Design the fixed tube that stands in air inside the bellows of a variable vacuum capacitor. It steadies the bellows, leads off its heat and stops the moving rod. Depths run down from the upper end plate's outer face.

- End plate: copper, with a 28 mm opening through a 7 mm roof. The tube may not rise above the face. Its centring sets electrode gaps of 0.8 mm.
- Bellows: 31.92 mm bore. Its 2.5 mm upper cuff ends 7 mm deep and must seal to the tube. It gives off about 22 W and displaces 24 cm³ of air a stroke, at up to 17 cm³/s.
- Rod: 13 mm stem below an 18 mm head, inserted from above. The head's underside must stop 55 mm deep, with up to 490 N.
- Rod's bush: 23.97 mm foot, centred in the tube from 29.5 to 53.5 mm deep. Two flats on it, 21 mm apart, let the air past.
- Moving plate below: rises to 58.5 mm deep.
- Assembly is by brazing near 800 °C.
- 2,000 a year.

Heat decides the material. If all 22 W entered at the bottom, copper would warm by 22 × 0.0505/(390 × 312e-6) = 9 K along the tube; stainless steel, at 15 W/mK, by over 200 K. I turn it from oxygen-free copper bar.

The 31.2 mm outside leaves 0.36 mm to the bellows, close enough to steady the folds and take their heat. The tube ends 57.5 mm deep, 1 mm short of the moving plate at its highest.

A 2.5 mm floor with a 13.5 mm hole passes the stem and catches the head. Four 2 mm holes on a 21.5 mm circle lie outside the head, so the bellows still breathes when it has landed. Through these holes alone, the air would move at up to about 17,000/12.6 = 1,350 mm/s.

The bore is 24 mm for the bush. Above a 31.87 mm seat for the cuff, a 27.98 mm spigot enters the end plate with 0.02 mm of play, which keeps the electrodes centred. It stops 0.5 mm below the face.

CAD program (CadQuery, mm):

```python
"""Guide tube. z = 0 is its lower end, 57.5 mm deep, and z runs up.

LENGTH, TUBE_Z and TUBE_TOP are heights above the capacitor's base, 115 mm under the upper end plate's outer face.
"""

import cadquery as cq

BRAZE = 0.05  # play of a brazed seat, off the spigot
CENTRE = 0.02  # play of a brazed seat that sets the electrodes' gaps, off the spigot
EDGE = 0.3
LENGTH = 115
RIM_R = 1
ROOF_T = 7
OPENING_D = 28
BELLOWS_BORE = 32
BELLOWS_COPPER = 0.04
CUFF_L = 2.5
CUFF_SEAT_D = BELLOWS_BORE - 2 * BELLOWS_COPPER - BRAZE
TUBE_D, TUBE_BORE, TUBE_Z, TUBE_TOP = 31.2, 24, 57.5, 114.5
TUBE_FLOOR, TUBE_HOLE, BREATHER_D, BREATHER_PCD = 2.5, 13.5, 2, 21.5
TUBE_SEAT, TUBE_L = LENGTH - ROOF_T - TUBE_Z, TUBE_TOP - TUBE_Z


def barrel(d, z0, z1):
    """A round step or bore on the piece's axis."""
    return cq.Workplane("XY", origin=(0, 0, z0)).circle(d / 2).extrude(z1 - z0)


spigot = OPENING_D - CENTRE
cuff_seat = barrel(CUFF_SEAT_D, TUBE_SEAT - CUFF_L, TUBE_SEAT).faces("<Z").edges().chamfer(EDGE)
breathers = (
    cq.Workplane("XY")
    .polarArray(BREATHER_PCD / 2, 0, 360, 4)
    .circle(BREATHER_D / 2)
    .extrude(TUBE_FLOOR)
)

tube = (
    barrel(TUBE_D, 0, TUBE_SEAT)
    .faces("<Z").edges().fillet(RIM_R)
    .union(cuff_seat)
    .union(barrel(spigot, TUBE_SEAT, TUBE_L))
    .cut(barrel(TUBE_BORE, TUBE_FLOOR, TUBE_L))
    .cut(barrel(TUBE_HOLE, 0, TUBE_FLOOR))
    .faces(">Z").edges().chamfer(EDGE)
    .cut(breathers)
)

result = tube
```
